We need the magnetic core for the stator of a 1.1 kW, three-phase, two-pole motor on 50 Hz. It drives a pump and runs continuously in a 40 °C room. We make 20,000 a year.

Distances run back from the frame's front face. The aluminium frame has a 120 mm bore, which steps down to 118.5 mm at 122 mm. It must hold the core against 3.8 Nm. An M4 set screw at the top, 38 mm back, reaches in to 58.5 mm from the axis. It should guide the core on its way in and lock it.

The rotor is 64.4 mm across, lies between 32 and 122 mm, and needs an air gap of 0.3 mm.

The winding has 24 bundles, each of 76 enamelled wires with 0.8 mm of copper. They are drawn in from the bore, and each lies in a film liner 0.25 mm thick.

The alternating field would drive strong currents in solid iron, so the core is a stack of 0.5 mm sheets of M400-50A, stamped and interlocked. It is 90 mm long, like the rotor, and is varnished with its winding.

The 65 mm bore gives the 0.3 mm gap. The outside is 120.1 mm, so the frame, fitted hot, grips it by 0.1 mm once cool. A notch 4.6 mm wide takes the M4 screw.

Each of the 24 slots has about 89 mm² for 76 × 0.5 = 38 mm² of copper, which leaves room for enamel, film and the gaps between wires. The slot narrows toward the bore, so the teeth stay an even 3.8 mm wide and no part of a tooth chokes the flux. The 2.4 mm openings let the wires in.

In a two-pole motor, the flux of twelve teeth divides and turns both ways through the iron behind the slots. Away from the notch, that ring is therefore 12.2 mm thick, over three times a tooth's width.

The part in build123d (millimetres):

```python
"""Stator core. z = 0 is its front end, 32 mm behind the frame's front face; z runs back and y up."""

from math import cos, radians, sin
from build123d import *

LOCK_R = 58.5
STACK_L = 90
STATOR_D = 120
STATOR_BORE = 65
SLOTS = 24
SLOT_CENTRE = 44
SLOT_R = 3.85
SLOT_FLANK = 9.9


def slot_outline(inset=0, flank=SLOT_FLANK, radius=SLOT_R, count=SLOTS):
    """A slot about the centre of its round end; the teeth between slots are parallel."""
    r, a = radius - inset, radians(180 / count)
    x, y = -r * sin(a), r * cos(a)
    mouth_x, mouth_y = x - flank * cos(a), y - flank * sin(a)
    with BuildSketch() as slot:
        with BuildLine():
            ThreePointArc((x, -y), (r, 0), (x, y))
            Polyline((x, y), (mouth_x, mouth_y), (mouth_x, -mouth_y), (x, -y))
        make_face()
    return slot.sketch


with BuildPart() as core:
    with BuildSketch():
        Circle(STATOR_D / 2 + 0.05)  # shrink fit
        Circle(STATOR_BORE / 2, mode=Mode.SUBTRACT)
        with PolarLocations(SLOT_CENTRE, SLOTS):
            add(slot_outline(), mode=Mode.SUBTRACT)
        with PolarLocations(STATOR_BORE / 2, SLOTS):
            Rectangle(5, 2.4, mode=Mode.SUBTRACT)
        with Locations((0, LOCK_R)):
            Rectangle(4.6, 3, align=(Align.CENTER, Align.MIN), mode=Mode.SUBTRACT)
    extrude(amount=STACK_L)

result = core.part
```
